Design the plate that ties a small generator to its frame; 4,000 are needed a year. Measured from the plate's front edge, two rows of M10 bolts lie 19.5 and 111.5 mm back, with 92 mm between the bolts of a row, and frame holes may be up to 7 mm off sideways. Two steel uprights, 4 mm thick and 143 mm wide at the bottom, are welded on: one laps the upper 2 mm of the front edge, the other stands on top, 85.8 to 89.8 mm back. They bring down a torque of 45 N m about the fore-and-aft axis and a rearward push of 250 N, 98 mm above the frame. It lives outdoors.

The uprights set the width, 143 mm. The length of 139 leaves 27.5 mm behind the rear bolt row. I cut the plate flat from 4 mm S235, which welds readily and needs no tool of its own. Bare, it would rust outdoors, so the foot is painted once the uprights are welded on.

With the bolts 7 mm inward, the torque lifts one side with 45 / 0.078 = 577 N, and the push adds 250 x 98 / 92 / 2 = 133 N at each front bolt. If one front bolt takes it all, the moment at the front weld is 710 x 19.5 = 13.8 N m. Over half the width, 71.5 x 4² / 6 = 191 mm³, that makes 73 MPa, against a yield of 235.

The four holes are slots, 12 wide and 27 long, lying crosswise. An M10 bolt can then sit 8.5 mm to either side, which covers the frame's 7, and 1 mm fore and aft. From a slot's end to the side edge 12 mm of plate remains. The corners have a 1 mm radius.

CAD program (build123d, mm):

```python
"""Base plate. The origin is the middle of its underside; x points to the front edge, and z up."""

from build123d import *

PLATE = 4
BASE_WIDE, BASE_LONG, BASE_CORNER = 143, 139, 1
SLOT_WIDE, SLOT_LONG = 12, 27  # for M10 bolts
SLOTS_ACROSS, SLOTS_ALONG, SLOT_FROM_FRONT = 92, 92, 19.5

with BuildPart() as base:
    with BuildSketch():
        RectangleRounded(BASE_LONG, BASE_WIDE, BASE_CORNER)
        with Locations((BASE_LONG / 2 - SLOT_FROM_FRONT - SLOTS_ALONG / 2, 0)), GridLocations(SLOTS_ALONG, SLOTS_ACROSS, 2, 2):
            SlotOverall(SLOT_LONG, SLOT_WIDE, rotation=90, mode=Mode.SUBTRACT)
    extrude(amount=PLATE)

result = base.part
```
